- Clamps a wheel hub onto its axle and closes the end against dirt.
- Datum: the hub's outboard end face, 40 mm across with a 20 mm bore.
- The axle ends 1 mm below that face and has an M8 thread, 18 mm deep.
- The wheel disc sits round the hub. Its centre hole is 40.2 mm and its outer face lies 1 mm below the datum.
- If the wheel's own bolts are lost, the wheel must stay on.
- A countersunk M8 × 20 screw is stocked. Nothing may catch on grass or clothing.
- Sideways load from the wheel: up to 345 N.
- Outdoors and in plain view. 200 a year.

A washer the size of the hub would clamp it, but wouldn't keep a loose wheel on. At 42 mm across, the cap laps the wheel's 40.2 mm hole by 0.9 mm all round, 0.6 of it flat. A wheel without bolts can move 1 mm and then stops.

It is turned from 6061 bar, 6 mm thick. The countersink narrows from 18 mm to 9 mm over 4.5 mm, which takes the M8 head flush and leaves 1.5 mm of straight hole beneath. A 20 mm screw then passes 6 mm of cap and the 1 mm gap, and holds 13 mm in the axle.

The outer edge has a 1.5 mm chamfer so that it doesn't snag. Black paint suits the weather.

The part in CadQuery (millimetres):

```python
"""Hub cap."""

import cadquery as cq

CAP_D, CAP_T = 42, 6
CLEAR = {3: 3.4, 4: 4.5, 5: 5.5, 6: 6.6, 8: 9}

r, bore = CAP_D / 2, CLEAR[8] / 2
cap = (
    cq.Workplane("XZ")
    .polyline([
        (bore, 0),
        (r - 0.3, 0),
        (r, 0.3),
        (r, CAP_T - 1.5),
        (r - 1.5, CAP_T),
        (2 * bore, CAP_T),
        (bore, CAP_T - bore),
    ])
    .close()
    .revolve(360, (0, 0, 0), (0, 1, 0))
)

result = cap
```
